Front and right walls of a 27 L hydraulic tank on a demolition machine that shakes and is hosed down. The tank is 310 mm long and 304 mm wide, with 350 mm between floor and lid; another wall piece closes the remaining sides. Measured on the front from its right edge and from the floor, threaded M16 ports sit outside the wall at 120/315 mm (sight glass), 225/163 mm (leak oil) and 120/27 mm (drain). A 32 mm suction pipe crosses the wall at 266/200 mm, rising 30° and swung 25° to the left as it leaves. The tank is unpressurised, and 250 are needed a year.

Bending one sheet round the corner makes both walls and saves a vertical seam that could leak. The piece is laser-cut from 3 mm DC01, which bends and welds easily, with an inner radius of 3 mm. The oil's head is only about 3 kPa, so stiffness and sound welds matter more than strength.

Three 20 mm holes lie behind the ports. They are larger than the M16 threads, so oil reaches the fittings freely and the sheet needs no thread of its own.

The suction pipe meets the wall at a slant, so a round hole would either foul it or leave a wide gap to weld. Its hole is an ellipse of about 44 x 33 mm, with the long axis 54° from level, the way the pipe leans. That keeps the gap small enough to weld. Paint follows once the tank is welded.

The model, in OpenSCAD:

```openscad
// Tank front. x points forward, y to the left and z up from the tank's floor; the front's outer face is x = -220, and its right edge is y = -230.

$fn = 96;

CUT_PLAY = 0.4;
TUB_TOP = 309;
SEAT_T = 20;
SEAT_TOP = TUB_TOP + SEAT_T;
RING_HEIGHT = 57;
RING_SUNK = 3;
DECK_T = 20;
DECK_TOP = SEAT_TOP + RING_HEIGHT - 2 * RING_SUNK + DECK_T;
TANK_X = [-530, -220];
TANK_Y = [-230, 74];
TANK_HEIGHT = 353;
TANK_T = 3;
RAIL_T = 12;
// on the tank's front: y, and the height above the ground, which lies 415 mm below the tank's floor
SUCTION_AT = [36, 615];
GLASS_AT = [-110, 730];
LEAK_AT = [-5, 578];
DRAIN_AT = [-110, 442];
SUCTION_D = 32;
PORT_D = 16;
DIP_ANGLE = 60;  // the dip pipe's bend, from upright
DIP_TURN = 25;

floor_height = DECK_TOP + RAIL_T + TANK_T;
// the direction in which the dip pipe passes through the wall
way = [sin(DIP_ANGLE) * cos(DIP_TURN), sin(DIP_ANGLE) * sin(DIP_TURN), cos(DIP_ANGLE)];
r = (SUCTION_D + CUT_PLAY) / 2;
eps = 0.1;

function polar(radius, degrees, about = [0, 0]) =
    about + radius * [cos(degrees), sin(degrees)];

// The section of the bent sheet, with an inner radius of TANK_T.
module section() {
    bend = [TANK_X[1] - 2 * TANK_T, TANK_Y[0] + 2 * TANK_T];
    steps = $fn / 4;
    polygon(concat(
        [[TANK_X[0] + TANK_T, TANK_Y[0]]],
        [for (k = [0 : steps]) polar(2 * TANK_T, 270 + 90 * k / steps, bend)],
        [[TANK_X[1], TANK_Y[1]], [TANK_X[1] - TANK_T, TANK_Y[1]]],
        [for (k = [0 : steps]) polar(TANK_T, 360 - 90 * k / steps, bend)],
        [[TANK_X[0] + TANK_T, TANK_Y[0] + TANK_T]]
    ));
}

// The openings in the front, seen from outside: y, and the height above the ground.
module openings() {
    for (at = [GLASS_AT, LEAK_AT, DRAIN_AT])
        translate(at) circle(PORT_D / 2 + 2);
    translate(SUCTION_AT)
        rotate(atan2(way[2], way[1]))
            scale([(r + TANK_T / 2 * norm([way[1], way[2]])) / way[0], r + 0.3])
                circle(1);
}

difference() {
    linear_extrude(TANK_HEIGHT - TANK_T) section();
    translate([TANK_X[1] - TANK_T - eps, 0, -floor_height])
        rotate([90, 0, 90])
            linear_extrude(TANK_T + 2 * eps) openings();
}
```
